Between the force sensor of a fruit tester and its exchangeable test tips sits a small link. Inspectors change the tips by hand several times a day.

- Above: the sensor's M5 thread, through 12.7 mm of aluminium. This joint is made once and must not come loose when tips are unscrewed.
- Below: tips with an M5 male thread, 8 mm long, on a shoulder.
- The tips' shoulder must lie 15 mm under the sensor, which brings it 0.7 mm below a fixed guide with a 14 mm bore, 13 mm long. The link must not touch that bore, though the sensor can stray 1.9 mm sideways.
- Force: 128 N pushing up, 450 N if the drive stalls.
- Fruit acid and washing water.
- A technician needs a way to hold it with an ordinary spanner.
- Make 100 a year.

I start from 8 mm hexagon bar, which brings the spanner flats with it. Across the corners it measures 9.2 mm, so it has 2.4 mm a side in the 14 mm bore, more than the 1.9 mm of stray.

The guide leaves only 0.7 mm of the flats free below it and 1.3 mm above, too little for an open spanner. The link is fitted and removed with an ordinary 8 mm socket spanner, which measures about 12 mm outside and goes up the bore once the tip is out. With a tip in place only the thread-lock holds the link, so tips must go in no more than finger-tight.

The body is 15 mm long, as asked. At the top an M5 stud, 8 mm long, goes into the sensor and is thread-locked. A 3.8 mm relief at its foot lets the shoulder seat fully. At the bottom an M5 socket is threaded 9.5 mm deep in a 12 mm hole, so an 8 mm tip thread seats on its shoulder before it reaches the end.

Strength isn't in question. Round the socket about 36 mm² remain, and even 450 N gives only 13 MPa. So the material is chosen for fruit acid and for easy threading: 303 stainless, passivated afterwards. Sawing to length, turning the stud and tapping the socket are short jobs from bar.

CAD program (build123d, mm):

```python
"""Tip adapter. M5 stud, thread-locked in the force sensor; M5 socket for the test tips. z = 0 is the lower face, on which the tips' shoulder seats; the sensor's underside lies at z = 15."""

from build123d import *

CORE = {2.5: 2.05, 3: 2.5, 4: 3.3, 5: 4.2}
adapter_flats, adapter_l, adapter_thread, adapter_hole = 8, 15, 9.5, 12
stud_l, relief_d, relief_l = 8, 3.8, 2


def section(*points):
    """Half a section through the z axis, from (radius, z) corners."""
    with BuildSketch(Plane.XZ) as half:
        Polygon(*points, align=None)
    return half.sketch


def tapped_end(z, way, d, thread, depth):
    """Section of a blind tapped hole that starts at z and runs up (way 1) or down (-1), with its drill point."""
    r, core = d / 2, CORE[d] / 2
    return section(*[(x, z + way * s) for x, s in ((0, 0), (r + 0.3, 0), (r, 0.3), (r, thread), (core, thread), (core, depth), (0, depth + 0.6 * core))])


def stud(z):
    """Section of an M5 stud on a shoulder at z, with its relief."""
    return section((0, z), (relief_d / 2, z), (relief_d / 2, z + relief_l), (2.5, z + relief_l), (2.5, z + stud_l - 0.6), (1.9, z + stud_l), (0, z + stud_l))


with BuildPart() as p:
    with BuildSketch():
        RegularPolygon(adapter_flats / 2, 6, major_radius=False)
    extrude(amount=adapter_l)
    revolve(stud(adapter_l))
    revolve(tapped_end(0, 1, 5, adapter_thread, adapter_hole), mode=Mode.SUBTRACT)

result = p.part
```
